This is the solid door on the left of a sideboard, which hides flasks and crates. It must open with bare fingers, and nothing may stick out to catch clothes.

Datum: hinged edge, back face, mid-height; x runs towards the free edge.

- The cabinet's side lies behind x = 0 to 16. Two bought hinges at z = ±228 have 35 mm cups, 11.5 deep, their rims 3 from the hinged edge, with screws 48 apart at x = 26.5.
- The next door begins at x = 317.5.
- The worktop's underside is at z = 330.5, and it stands out 22.5 beyond the door's back.
- The upright at the free edge covers x = 309 to 325; behind the rest, the bay is open.
- The floor is at z = -389.5, and the bottom board's underside at -329.5.

The hinges' springs pull it shut. It hangs in heated rooms, where moisture varies. We build 500 a year.

Fingers need a way in at the top, so two U-shaped notches, 25 wide and 37 deep, are cut in the upper edge, 48 apart. They sit 62 and 110 from the free edge: far from the hinges, for an easy pull, yet clear of the upright behind. From the back, a relief 5 wider all round and 8 deep thins the wood to 8 mm, so that fingertips can hook round it.

The door is 314.5 x 655 and leaves 3 mm to its neighbour and the worktop. Solid wood could swell by more than that, so it is veneered MDF, 16 thick. The cup bores are 12.5 deep and leave 3.5 at the front, veneer included.

A line 3 wide and 2 deep crosses the front below the notches. All front edges, the notches' too, are eased to R1.5. The router cuts bores and notches from the back, then easing and line from the front.

The part in CadQuery (millimetres):

```python
"""Left door."""

import cadquery as cq

WIDTH = 1200
HEIGHT = 800
BOARD, TOP_T = 16, 25  # face veneers and 2 mm wood edgings are drawn as part of each board
GALLERY_H = 55
BAY = 550  # between the dividers
CASE_H = HEIGHT - GALLERY_H - TOP_T
INSIDE = WIDTH - 2 * BOARD
SIDE_X, DIVIDER_X = INSIDE / 2, BAY / 2  # inner faces
PILOT = {3: 2.1, 3.5: 2.5, 4: 2.8}  # for each size of screw
PILOT_DEPTH = 12.5
GAP, EASE = 3, 1.5
FRONT_Z, FRONT_TOP = 62, CASE_H - GAP
NOTCH_W, NOTCH_PITCH, NOTCH_X = 25, 48, 62  # the first notch, from a door's free edge
DOOR_NOTCH = 37
RELIEF, RELIEF_D = 5, 8  # finger room behind the notches
LINE_W, LINE_D = 3, 2
DOOR_BAND = 55
CUP_D = 35
CUP_HOLE = 12.5
CUP_SCREWS = 48
CUP_SCREW_IN = 6
FULL_RIM = -13  # from the upright's face
HALF_RIM = -1.5  # the same, for the next door's hinges
DOOR_RIM, GLAZED_RIM = 3, 6  # from the cup to the door's edge
DOOR_HINGES = (-228, 228)
DOOR_X, GLAZED_X = SIDE_X + DOOR_RIM - FULL_RIM, DIVIDER_X + GLAZED_RIM - HALF_RIM  # hinged edges
DOOR_W, DOOR_H = DOOR_X - GLAZED_X - GAP, FRONT_TOP - FRONT_Z
BOTH = (-1, 1)


def bores(points, d, depth):
    """Holes in the back of a front, at (x, z) points."""
    return cq.Workplane("XZ").pushPoints(points).circle(d / 2).extrude(depth)


def notches(xs, top, depth, more=0, amount=BOARD):
    """U-shaped finger notches in a front's top edge, cut from its back."""
    return (
        cq.Workplane("XZ")
        .pushPoints([(x, top) for x in xs])
        .slot2D(2 * (depth + more), NOTCH_W + 2 * more, 90)
        .extrude(amount)
    )


def line(z):
    """The fine groove across a front, from its lower edge z."""
    return (
        cq.Workplane("XY")
        .box(WIDTH, LINE_D, LINE_W, centered=(True, False, False))
        .translate((0, -BOARD, z))
    )


def cup_seats(rim, heights):
    """Bores and pilots for 35 mm hinge cups in a door whose hinged edge is x = 0."""
    x = rim + CUP_D / 2
    cups = bores([(x, z) for z in heights], CUP_D, CUP_HOLE)
    screws = [(x + CUP_SCREW_IN, z + s * CUP_SCREWS / 2) for z in heights for s in BOTH]
    return cups.union(bores(screws, PILOT[3.5], PILOT_DEPTH))


def door_notch_xs(free_edge):
    return [free_edge - NOTCH_X, free_edge - NOTCH_X - NOTCH_PITCH]


def make_left_door():
    xs = door_notch_xs(DOOR_W)
    return (
        cq.Workplane("XY")
        .box(DOOR_W, BOARD, DOOR_H, centered=(False, False, True))
        .translate((0, -BOARD, 0))
        .cut(notches(xs, DOOR_H / 2, DOOR_NOTCH))
        .faces("<Y")
        .edges()
        .fillet(EASE)
        .cut(notches(xs, DOOR_H / 2, DOOR_NOTCH, RELIEF, RELIEF_D))
        .cut(line(DOOR_H / 2 - DOOR_BAND))
        .cut(cup_seats(DOOR_RIM, DOOR_HINGES))
    )


result = make_left_door()
```
